This bracket holds one end of a chain-drive shaft, and the reaction of its gearmotor, on a palletizer's overhang. Take the shaft's axis as datum; "in" means toward the tower.

- A 60 mm square tie, centred at shaft height, has its face 210 mm in. The bracket is welded to it.
- The bearing is an oval flanged unit for a 25 mm shaft, with two M12 bolts 99 mm apart on a level line. It sits on the face away from the gearmotor, its balls 16 mm off the plate. Shaft, bearings and gearmotor are lowered in from above as one unit, and the bolts' far ends can't be reached.
- A 30 mm round post for the gearmotor's torque arm is welded on 80 mm in and 150 mm down. It stands 60 mm out, toward the gearmotor.
- A guard has M6 screws 85 and 135 mm in, 20 mm down.

The shaft puts 300 N down on the bracket, its chain pulls in with up to 1.1 kN, and the motor's torque peaks at 111 N m. Wet area. 12 a year.

Tie, bearing, post and guard can all be joined to one upright plate, so the part is flat: 12 mm stainless 304, laser-cut, then drilled and tapped.

Its arm is 70 mm high, 5 mm more than the tie above and below. It runs from the tie to 70 mm past the shaft, which covers the bearing's flange. Because the shaft comes down with its bearings on, the seat is a 30 mm slot, open at the top. The two M12 holes are tapped, as are the M6 ones for the guard.

Below the arm the plate tapers to a foot 50 mm wide. It ends 25 mm under the torque post's centre, so the 30 mm post has metal all round for its weld.

At the tie, weight and motor torque add up to 300 N x 210 mm + 111 N m = 174 N m. On 12 x 70² / 6 = 9,800 mm³ that is 18 MPa. The chain's pull adds about 1 MPa.

These loads also bend the plate sideways. The torque arm's eye is 170 mm from the shaft, so it puts 111 N m / 170 mm = 650 N on the post's end, 66 mm from the plate's middle. The bearing returns that force 22 mm to the other side, where the chain pulls too. Taken as level, that is 650 N x 88 mm + 1,100 N x 22 mm = 81 N m. On 70 x 12² / 6 = 1,680 mm³ it makes 48 MPa. Even if all of this met at one corner, it would be 67 MPa, a third of the 200 MPa or so at which 304 yields.

The model, in build123d:

```python
"""Drive bracket. X runs outward from the tie's face, Y up from the shaft's height; the bearing sits on Z = 0."""

from collections import namedtuple
from build123d import *

Z = Vector(0, 0, 1)
SIDES = (-1, 1)
Bearing = namedtuple("Bearing", "bore length width bolts hole flange hub middle height ring grub")
UCFL205 = Bearing(25, 130, 68, 99, 16, 14, 27, 16, 35.8, 33.7, 6)
Gear = namedtuple("Gear", "width body top bottom nose neck offset flange circle bolts thread sleeve wheel pinion "
                          "motor_d motor_l cowl_l rotor_d spindle arm_t eye eye_bolt collar disc")
SMALL_GEAR = Gear(144, 110, 70, 95, 70, 100, 20, 124, 100, 4, 8, 45, 104, 24, 140, 190, 125, 70, 17, 6, (150, -80), 10, 18, 72)
HEAD_D, BEAM_T, BEAM_H = 25, 12, 70  # the shaft, and the plate that carries its bearing
BRACKET_NOSE = 70  # from the shaft to the end of the plate
BRACKET_REACH = 210
SPROCKET_GUARD_SCREWS = [(x, -20) for x in (85, 135)]


def flat_plate(outline, t, holes=(), slots=(), corner=0):
    """holes: (x, y, diameter); slots: (from, to, width)."""
    with BuildPart() as part:
        with BuildSketch() as sketch:
            Polygon(*outline, align=None)
            if corner:
                fillet(sketch.vertices(), corner)
            for x, y, d in holes:
                with Locations((x, y)):
                    Circle(d / 2, mode=Mode.SUBTRACT)
            for a, b, width in slots:
                SlotCenterPoint((Vector(a) + Vector(b)) / 2, b, width, mode=Mode.SUBTRACT)
        extrude(amount=t, dir=Z)
    return part.part


def bearing_seat(x):
    """Holes and the open slot for a UCFL205 unit at x."""
    return [(x + s * UCFL205.bolts / 2, 0, 12) for s in SIDES], [((x, 0), (x, BEAM_H), HEAD_D + 5)]


def drive_shaft_bracket(outline):
    holes, slots = bearing_seat(BRACKET_REACH)
    return flat_plate(outline, BEAM_T, holes + [(BRACKET_REACH - x, z, 6) for x, z in SPROCKET_GUARD_SCREWS], slots, corner=4)


nose, foot, x = BRACKET_REACH + BRACKET_NOSE, -SMALL_GEAR.eye[0] - 25, BRACKET_REACH + SMALL_GEAR.eye[1]
outline = [(0, -BEAM_H / 2), (x - 25, foot), (x + 25, foot), (nose, -BEAM_H / 2), (nose, BEAM_H / 2), (0, BEAM_H / 2)]

result = drive_shaft_bracket(outline)
```
